In the reduction gear of a tape feeder, this wheel takes the motion from a steel pinion of 20 teeth, module 0.5 and 20° pressure angle, and must turn 2.4 times slower. The axes are 17 mm apart. It sits on, and drives, the knurled hub of the next pinion; the hub is 7.05 mm across and 1.3 mm long.

Another gear turns close behind it and a fixed plate lies in front, with 1.6 mm between them. The peak torque is 0.08 N·m, in about ten short steps a second at up to 93 rpm, with light grease. Play in the mesh must stay small, since it shows up in the tape's position. 4,000 are made each year.

The ratio and the axes fix 20 x 2.4 = 48 teeth of module 0.5. Each tooth is thinned by 0.03 mm, enough to run freely with little play.

I make the wheel 1.2 mm thick, which leaves 0.2 mm on each side in the 1.6 mm gap. The tooth force is 0.08 N·m / 12 mm = 6.7 N. On so narrow a tooth that gives roughly 30 MPa at the root, so wear decides the material, not strength. Hence 42CrMo4, hobbed and then nitrided.

The body is a plain disc, as there is no width for a hub of its own. Its 7.0 mm bore is 0.05 mm under the knurled hub, so the two press together and need no key. The bore is ground last, through the hard case, so that the knurl can bite.

The model, in FreeCAD:

```python
"""Second wheel."""

import FreeCAD as App
import Part
from FreeCAD import Vector
from math import acos, cos, degrees, pi, radians, sin, tan


def polar(r, angle):
    return Vector(r * cos(radians(angle)), r * sin(radians(angle)), 0)


MODULE, BACKLASH = 0.5, 0.03
SECOND_WHEEL = 48
AXLE = (0, 0)
GEAR_T = 1.2
PINION_HUB_D = 7


def gear(module, teeth, backlash=0):
    """Involute teeth of 20 degrees, the first on +x, each thinner by backlash; the gaps have round bottoms."""
    pitch = module * teeth / 2
    base, tip, root = pitch * cos(radians(20)), pitch + module, pitch - 1.25 * module
    start = max(base, pitch - 0.9 * module)
    middle = (start + tip) / 2

    def half(r):
        roll = acos(base / r)
        return degrees((pi * module / 2 - backlash) / (2 * pitch) + tan(radians(20)) - radians(20) - tan(roll) + roll)

    edges = []
    for k in range(teeth):
        at = 360 * k / teeth
        for points in (
            [polar(r, at - half(r)) for r in (start, middle, tip)],
            [polar(tip, at + side * half(tip)) for side in (-1, 0, 1)],
            [polar(r, at + half(r)) for r in (tip, middle, start)],
            [polar(r, at + a) for r, a in ((start, half(start)), (root, 180 / teeth), (start, 360 / teeth - half(start)))],
        ):
            edges.append(Part.Arc(*points).toShape())
    return Part.Face(Part.Wire(edges))


wheel = gear(MODULE, SECOND_WHEEL, BACKLASH).extrude(Vector(0, 0, GEAR_T))
bore = Part.makeCylinder(PINION_HUB_D / 2, GEAR_T + 2, Vector(*AXLE, -1))

result = wheel.cut(bore)
Part.show(result)
```
